If the main nut of a lifting screw wears through, this second nut must catch the table: 10 kN pushing down. Until then it carries nothing.

It lives in a round recess in the underside of the main nut, 34 mm across and 13.5 mm deep. Measure from the recess's open end. Both nuts ride on the same greased Tr 24 x 5 right-hand steel screw. A 4 mm pin reaches in radially at 7 mm height, its tip 14.6 mm from the screw's axis. Straight above the pin, the middle of the main nut's thread groove is at 16.25 mm height. The pin must stop the nut from turning and from dropping out, yet let the main nut sink 1.5 mm before its recess lands on this one. The pin itself must never take the thrust.

Make 600 each year.

The recess leaves 12 mm of height once the 1.5 mm drop is taken off, and 33.8 mm of diameter. Phosphor bronze suits it, since the nut slides on the steel screw all its life.

The thread groove is 2.2 mm wide at its root and the bore 19.6 mm, looser than a working thread, so the flanks stay unloaded. After the countersinks 8.8 mm of thread is left, about 1.75 turns. In an emergency it bears 10,000 / 264 = 38 MPa, which is meant for a rescue and not for service.

A milled pocket 4.2 mm wide and 5.7 mm high takes the pin. It gives 1.7 mm of travel, so the recess lands before the pin does. At 2.4 mm deep it leaves about 2 mm over the thread root. The pocket is clocked to the thread in a jig, because their relation sets the 1.5 mm gap.

CAD program (build123d, mm):

```python
"""Safety nut. Its wider thread runs unloaded; a pin in the main nut keeps it from turning and lets it float.

It backs up the push of the table's weight. The main nut carries the table's push rod, whose end play shows that nut's wear: both nuts are changed at 1 mm."""

from math import hypot, radians, tan
from build123d import *

CLEAR = 0.2
SCREW_LEAD = 5
FLANK_ANGLE = 30
THREAD_DEPTH = 2.75
NUT_BORE = 19
SINK_ANGLE, SINK_OVER = 120, 0.5  # both nuts are countersunk past the thread's root, so that its ends run out blunt
SAFETY_D, SAFETY_H, SAFETY_BORE, SAFETY_GAP = 33.8, 12, 19.6, 2.2
SAFETY_DROP = 1.5
SAFETY_PIN, SAFETY_PIN_H, SAFETY_POCKET = (4, 8), 7, 2.4


def chamfered(rows):
    """The corners of an outline, with each chamfer as two."""
    out = []
    for k, (d, z, *c) in enumerate(rows):
        for other in (rows[k - 1], rows[(k + 1) % len(rows)]) if c else ():
            part = c[0] / hypot((other[0] - d) / 2, other[1] - z)
            out.append((d + (other[0] - d) * part, z + (other[1] - z) * part))
        out += [] if c else [(d, z)]
    return out


def half_section(rows):
    """The half section of a turned piece, to be revolved about Z."""
    return Face(Wire.make_polygon([(d / 2, 0, z) for d, z in chamfered(rows)]))


def groove_turns(crest_d, root_d, gap, angle, lead, first, last, starts=1):
    """A right-handed groove as single turns, a pitch apart, numbered from the one that starts on +X at z = 0."""
    over = 0.2 if crest_d > root_d else -0.2
    mouth = gap / 2 + abs((crest_d - root_d) / 2 + over) * tan(radians(angle / 2))
    rim, root = crest_d / 2 + over, root_d / 2
    section = Face(Wire.make_polygon([(root, 0, -gap / 2), (rim, 0, -mouth), (rim, 0, mouth), (root, 0, gap / 2)]))
    turn = Solid.sweep(section, Edge.make_helix(lead, lead, crest_d / 2), is_frenet=True)
    return [Pos(0, 0, k * lead / starts) * turn for k in range(first, last)]


def countersunk(bore, root_d, start, end):
    """The bore of a nut from its upper end down, with a countersink at each end."""
    mouth = root_d + SINK_OVER
    depth = (mouth - bore) / 2 / tan(radians(SINK_ANGLE / 2))
    return [(mouth, end), (bore, end - depth), (bore, start + depth), (mouth, start)]


NUT_ROOT_D = NUT_BORE + 2 * THREAD_DEPTH
SAFETY_ROOT_D = NUT_ROOT_D + CLEAR
SAFETY_OUTSIDE = [(SAFETY_D, 0, 0.5), (SAFETY_D, SAFETY_H, 0.5)]
SAFETY_INSIDE = countersunk(SAFETY_BORE, SAFETY_ROOT_D, 0, SAFETY_H)

with BuildPart() as nut:
    revolve(half_section(SAFETY_OUTSIDE + SAFETY_INSIDE), Axis.Z)
    for turn in groove_turns(SAFETY_BORE, SAFETY_ROOT_D, SAFETY_GAP, FLANK_ANGLE, SCREW_LEAD, -1, SAFETY_H // SCREW_LEAD + 1):
        add(Pos(0, 0, SCREW_LEAD / 2) * turn, mode=Mode.SUBTRACT, clean=False)
    with BuildSketch(Plane.XZ.offset(SAFETY_D / 2)):
        with Locations((0, SAFETY_PIN_H - SAFETY_DROP / 2)):
            SlotCenterToCenter(SAFETY_DROP, SAFETY_PIN[0] + CLEAR, rotation=90)
    extrude(amount=-SAFETY_POCKET, mode=Mode.SUBTRACT)

result = nut.part
```
